Below a robot's neck a micro servo turns the head, and this part holds it. Origin on the head's axis at the desk; front is -y.
- Servo: enters from below, shaft on the axis. Body 23 long (fore and aft) x 12 wide, its centre at y = 5.5. Tabs with top faces at height 127, holes 28 apart, 2 mm thread-forming screws 8 long. It stalls at 0.17 N m. One tip of its horn, 13 mm in front of the axis, pushes the arm that turns the head.
- Torso: two bosses, 8.8 diameter, end at height 133 at x = ±11.5, y = 22, with M3 inserts. The screws come from below.
- Wires: 17 leads of 1 mm run past to the back and must be tied near y = 28.
- Room: a turning arm passes in front at height 137, and a cover's screw seats lie at y = 38.
- The servo's position must repeat after an exchange. 50 a year.

The load is small. At stall the horn's tip takes 0.17 / 0.013 = 13 N sideways, 35 mm in front of the bosses. That is 0.46 N m, which over bosses 23 mm apart is 20 N each, fore and aft, besides the 13 N sideways. Position matters more than strength, so this is a plain flat PETG print, pads up.

The plate is 6 mm thick, since an 8 mm screw through a 2 mm tab leaves 6 mm of thread. A pocket with 0.25 mm of play takes the servo's body.

A bar at the back carries two 13 mm pads. Each has a socket, 1.5 mm deep, that fits over a torso boss. One is round and the other slotted sideways, so the bracket goes back without jamming on the print's tolerance. The 0.2 mm of play round each boss lets the shaft sit up to 0.5 mm to either side and the servo up to 1° askew, which together make 3° of head turn, so the head's zero must be set again after an exchange. The screw heads sink into counterbores below.

A tongue runs back to y = 32 and is necked at 28.5, so one cable tie holds the leads above and below it and can't slip off.

The part in CadQuery (millimetres):

```python
"""Servo bracket."""

import cadquery as cq

LAYER = 0.25
RUN = 0.3
PUSH = 0.2
LEAD_IN = 0.5
BOSS_D = 8.8
INSERT_L = 5
M3_CLEAR = 3.4
M3_HEAD = 6.4
M3_SHORT = 8
SMALL_PILOT = 1.7
SERVO_L = 23
SERVO_W = 12
SERVO_OFFSET = 5.5
TAB_T = 2
TAB_PITCH = 28
SERVO_PLAY = 0.25
SERVO_PLATE = 6
TAB_HOLES = [(SERVO_OFFSET + side * TAB_PITCH / 2, 0) for side in (-1, 1)]
NECK_SERVO_Z = 125
BRACKET_Z, BRACKET_W, TONGUE_END = NECK_SERVO_Z + TAB_T, 19, 32
HANGERS, HANGER_Z, PAD_D, PAD_SOCKET = [(-11.5, 22), (11.5, 22)], BRACKET_Z + SERVO_PLATE, 13, 1.5
TIE_W = 2.5
ANCHOR_W = 6
ANCHOR_NECK = 4.5
ANCHOR_END = 3.5
LEAD_TIE_Y = TONGUE_END - ANCHOR_END


def level(z):
    return cq.Workplane("XY", origin=(0, 0, z))


def turned(profile):
    """A solid of revolution about Z from (radius, height) corners."""
    return cq.Workplane("XZ").polyline(profile).close().revolve(360, (0, 0), (0, 1))


def socket_bore(d, depth):
    """A bore from z = 0 downward, with a lead-in at its mouth."""
    return turned([(0, -depth), (d / 2, -depth), (d / 2, -LEAD_IN), (d / 2 + LEAD_IN, 0), (0, 0)])


def counterbore(d, depth):
    """A counterbore for M3 from z = 0 up. Its ceiling closes in two layers, a slot and a square, which print as bridges."""
    return (
        cq.Workplane("XY")
        .box(d, M3_CLEAR, depth + LAYER, centered=(True, True, False))
        .union(cq.Workplane("XY").box(M3_CLEAR, M3_CLEAR, depth + 2 * LAYER, centered=(True, True, False)))
        .intersect(cq.Workplane("XY").circle(d / 2).extrude(depth + 2 * LAYER))
        .union(cq.Workplane("XY").circle(d / 2).extrude(depth))
    )


def anchor_outline(length):
    """A bar that ends just past y = 0, where it is necked for a cable tie."""
    wide, neck, seat = ANCHOR_W / 2, ANCHOR_NECK / 2, TIE_W / 2 + PUSH
    flank = [(wide, -length), (wide, neck - wide - seat), (neck, -seat), (neck, seat), (wide, seat + wide - neck), (wide, ANCHOR_END)]
    return flank + [(-x, y) for x, y in flank[::-1]]


foot, top = BRACKET_Z, HANGER_Z + PAD_SOCKET
front, bar = TAB_HOLES[0][0] - 4, HANGERS[0][1]

# A plate for the servo, on a bar; a tongue behind it for the tie that holds the torso's leads
plate = level(foot).center(0, (front + bar) / 2).rect(BRACKET_W, bar - front).extrude(SERVO_PLATE).edges("|Z").fillet(4)
crossbar = level(foot).center(0, bar).slot2D(2 * HANGERS[1][0] + BOSS_D, BOSS_D).extrude(SERVO_PLATE)
tongue = level(foot).center(0, LEAD_TIE_Y).polyline(anchor_outline(LEAD_TIE_Y - bar)).close().extrude(SERVO_PLATE)
bracket = plate.union(crossbar).union(tongue)

# Two pads; their sockets, one round and one slotted, take the torso's bosses
bracket = bracket.union(level(foot).pushPoints(HANGERS).circle(PAD_D / 2).extrude(top - foot))
for x, y in HANGERS:
    bracket = bracket.cut(socket_bore(BOSS_D + 2 * PUSH, PAD_SOCKET).translate((x, y, top)))
bracket = bracket.cut(
    level(top).center(*HANGERS[1]).slot2D(2 * RUN + BOSS_D + 2 * PUSH, BOSS_D + 2 * PUSH).extrude(-PAD_SOCKET)
)
bracket = bracket.cut(level(foot).pushPoints(HANGERS).circle(M3_CLEAR / 2).extrude(top - foot))
for x, y in HANGERS:
    bracket = bracket.cut(counterbore(M3_HEAD, HANGER_Z + INSERT_L - M3_SHORT - foot).translate((x, y, foot)))

# Pocket and screw holes for the SG90 servo, which comes from below with its shaft on the head's axis
pocket = (
    level(foot)
    .center(0, SERVO_OFFSET)
    .rect(SERVO_W + 2 * SERVO_PLAY, SERVO_L + 2 * SERVO_PLAY)
    .extrude(SERVO_PLATE)
)
screws = level(foot).pushPoints([(0, x) for x, _ in TAB_HOLES]).circle(SMALL_PILOT / 2).extrude(SERVO_PLATE)
bracket = bracket.cut(pocket).cut(screws)

result = bracket
```
